A tilting tray empties into a fixed trough. This plate closes the trough's end and also carries the tray's shaft. Origin: the tray's axis; x toward the machine, z up.

The trough is 3 mm stainless sheet. Its floor is at z = −67, from x = 27 to 185; its walls rise to z = −15 at x = 27 and to z = 50 at x = 185.

On the outer face sits a gearbox at one end of the tray and a flange bearing at the other. Both use M10 screws on a 64 square round the axis. The gearbox is 90 square and reacts up to 120 N m. At the gearbox's end a 15 mm steadying lug is also welded on, at x 48 to 63, z −67 to 11.

The tray arrives complete with its 20 mm shaft ends and is lowered in from above. The gearbox's hollow shaft, 34 in diameter, then reaches in through your plate. Detergent runs everywhere. 24 a year.

Since the finished tray comes in from above, a round shaft hole won't do. The plate has a slot 36 wide, open at the top, whose round bottom is centred on the axis. The 20 mm shaft drops in, and the gearbox's 34 mm hollow shaft then passes through with 1 mm each side. The slot carries nothing: the gearbox or bearing, screwed on afterwards, holds the shaft.

Both use the same screw square, so one plate serves both ends. It is 12 mm stainless steel 304, laser-cut, then drilled and tapped M10 in a jig. The threads run through the full 12 mm, and at 120 N m each screw sees 120 / (4 × 0.045) = 0.66 kN. Between slot and thread 9 mm of steel remains.

The outline runs from x = −50, which backs the whole gearbox face, to the trough's rear wall at 185, and from the floor's underside to z = 50. It covers the trough's section completely, so it can be welded on as its end. One thread opens into the trough, 27 mm above the floor, and its screw closes it, set in thread locker. The trough's low wall, at x 27 to 30, ends across this thread's edge, so that seam is welded from outside only, and the thread is then cleaned with a bottoming tap.

The steadying lug stands 3 mm from the gearbox's side, so no bead may run between them. It is welded along its far side, across its top and below the gearbox.

The model, in FreeCAD:

```python
"""Trough end."""

import FreeCAD as App
import Part
from FreeCAD import Vector

TRAY_DRIVE = (90, 70, 64, 10, 20, 60, 155)
CARRIAGE_X = (-270, 355)
TRAY_X = -455
TRAY_Z = 710
TROUGH_X = (-428, CARRIAGE_X[0])
TROUGH_Z = 643
TROUGH_WALLS = (52, 117)
TROUGH_END_T = 12
AXES = {"x": Vector(1, 0, 0), "y": Vector(0, 1, 0), "z": Vector(0, 0, 1)}


def grid(w):
    """The four corners of a bolt rectangle."""
    return [(a * w / 2, b * w / 2) for a in (-1, 1) for b in (-1, 1)]


def about(size, middle=0):
    return middle - size / 2, middle + size / 2


def size(span):
    return span[-1] - span[0]


def boss(axis, d, span, at):
    """A cylinder along an axis, at (x, z)."""
    return Part.makeCylinder(d / 2, size(span), Vector(at[0], span[0], at[1]), AXES[axis])


def make_trough_end():
    """On the tray's axis; the tray's stub drops into its slot."""
    x1, z0, top, through = TROUGH_X[1] - TRAY_X, TROUGH_Z - TRAY_Z, TROUGH_Z + TROUGH_WALLS[1] - TRAY_Z, about(TROUGH_END_T)
    plate = Part.makeBox(x1 + 50, size(through), top - z0, Vector(-50, through[0], z0))
    corners = [e for e in plate.Edges if abs(e.CenterOfMass.x + 50) < 1e-4 and abs(e.CenterOfMass.y) < 1e-4]
    plate = plate.makeFillet(10, corners)

    # the slot is round at the bottom and open at the top
    slot = Part.makeBox(36, size(through), 102, Vector(-18, through[0], 0))
    slot = slot.fuse(boss("y", 36, through, (0, 0))).removeSplitter()
    bolts = [boss("y", TRAY_DRIVE[3], through, at) for at in grid(TRAY_DRIVE[2])]
    return plate.cut([slot] + bolts).removeSplitter()


result = make_trough_end()
Part.show(result)
```
